Three studs tie a sprung sealing jaw, at up to 200 °C, to the crossbar behind it, so that the jaw can give way by up to 7 mm while a nut on each stud sets the spring's preload. In mm from the jaw's back, an M6 thread goes 8 deep into the jaw, a steel sleeve with a 6.2 bore ends at 8.5 and takes the stud's tightening force, and the crossbar has a guide hole of 8.6 from 30 to 38, where a washer 1.6 thick and an M6 lock nut 6 high bear on its outer face. Round each stud sits a spring of 35 N/mm with a 13.8 bore, pressed in by 4 mm at rest; heat shifts the outer studs sideways by 0.17, and the machines use 1500 studs a year.

Each stud is bolt, guide and adjuster in one, so I turn it in three steps from C45 and zinc-plate it. The spring asks little of it: 4 mm × 35 N/mm = 140 N, which is 7 N/mm² in the M6 thread.

The foot is 15.5 mm long, 8.5 mm for the sleeve and 7 mm for the jaw's thread. The 8 mm body bears on the sleeve with its shoulder and slides in the crossbar with 0.3 mm on each side, more than the 0.17 mm of heat shift.

The body is 27 mm long and ends 2.5 mm inside the crossbar's outer face. The nut can therefore press the spring in by another 2.5 mm before the washer meets the body. The outer M6 end is 12 mm long, enough for washer and nut with 1.9 mm to spare.

Two flats, 7 mm across, take a spanner before the spring goes on. Even when the jaw gives way by 7 mm, they stop 2.5 mm short of the guide hole.

The model, in CadQuery:

```python
"""Jaw stud. z = 0 is the body's shoulder, 8.5 mm behind the jaw's back; z points to the crossbar."""

import cadquery as cq

SIDES = (-1, 1)
OUTER_PAD_T = 12
JAW_STUD_BODY = 27
PAD_POCKET = 5
FLANGE_T = 1.5
JAW_STUD_FOOT = OUTER_PAD_T - PAD_POCKET + FLANGE_T + 7


def spanner_flats(size, z0, z1):
    return (
        cq.Workplane("XY", origin=(0, 0, z0))
        .pushPoints([(s * size * 0.75, 0) for s in SIDES])
        .rect(size / 2, 2 * size)
        .extrude(z1 - z0)
    )


shaft = (
    cq.Workplane("XY", origin=(0, 0, -JAW_STUD_FOOT))
    .circle(6 / 2)
    .extrude(JAW_STUD_FOOT + JAW_STUD_BODY + 12)
    .edges("<Z or >Z")
    .chamfer(0.7)
)
body = cq.Workplane("XY").circle(8 / 2).extrude(JAW_STUD_BODY)

result = shaft.union(body).cut(spanner_flats(7, 5, 12))
```
